Four of these stand under the corners of a tile cutter's base, 32,000 a year, and keep it from sliding on a finished floor. The base is an aluminium extrusion, open underneath and at its sawn ends. At each corner only the long side wall comes down: 3 mm thick, 25 mm high, with the top plate's underside 22 mm above the wall's lower edge. That edge must stand 4 mm above the floor. Inside the wall, 48 mm is free across the base. Cutter, tile and the tiler's push come to about 750 N, of which one corner may take 400 N on an uneven floor. Water and tile grit are normal, and the corner is sharp where it was sawn.

The piece has to grip, cushion and cover a sawn corner, so it is rubber, pressed in a shut mould and bonded on.

It is 37 mm square and 20 mm high, with a solid 4 mm sole that sets the base's height. At 400 N the wall's edge alone would press on the sole with 400 / (3 × 35) = 3.8 MPa. The bond on the wall's sides brings in the skin and the inner wall, 8 mm in all, which leaves about 400 / (8 × 35) = 1.4 MPa. In a rubber of 70 Shore A, with a modulus near 5.5 MPa, the sole then gives about 1 mm, so the bond has to hold. The side wall stands 16 mm deep in a 3 mm slot, and a 2 mm skin covers the outside and the sawn end to that height. The 9 mm above it, up to the base's top, stay bare. A taller skin would cover them, but not the 120 mm of sawn edge between the two feet at each end. The base's designer is therefore asked to have all its sawn edges deburred and broken by about 0.5 mm before the feet go on, so that the bare ones don't cut a hand.

Only one wall comes down at each corner, and it changes sides from one corner to the next. The slot therefore has two equal legs at right angles: turned by 90°, the same foot fits all four corners, so one mould shape serves. The inner part is hollowed to 3 mm walls, which saves rubber and shortens the cure. One core forms slot and hollow, both open at the top.

CAD program (CadQuery, mm):

```python
"""Foot. Wraps a corner of the base; the side wall stands in one leg of its slot."""

import cadquery as cq

BASE_H = 25
BASE_WALL = 3
DECK_Z = 29
FOOT_L, FOOT_H, FOOT_WALL = 37, 20, 2
FOOT_SOLE = DECK_Z - BASE_H

inner = FOOT_L - FOOT_WALL
foot = (
    cq.Workplane("XY", origin=(-FOOT_WALL, -FOOT_WALL, 0))
    .box(FOOT_L, FOOT_L, FOOT_H, centered=False)
    .edges("|Z and <X and <Y").fillet(2)
    .edges("|Z and >X and <Y").fillet(1)
    .edges("|Z and >X and >Y").fillet(3)
    .edges("|Z and <X and >Y").fillet(1)
)

sole = cq.Workplane("XY", origin=(0, 0, FOOT_SOLE))
slot = (
    sole.box(FOOT_L, BASE_WALL, FOOT_H, centered=False)
    .union(sole.box(BASE_WALL, FOOT_L, FOOT_H, centered=False))
)
pocket = (
    cq.Workplane("XY", origin=(2 * BASE_WALL, 2 * BASE_WALL, FOOT_SOLE))
    .box(inner - 3 * BASE_WALL, inner - 3 * BASE_WALL, FOOT_H, centered=False)
    .edges("|Z").fillet(2)
)

result = foot.cut(slot).cut(pocket)
```
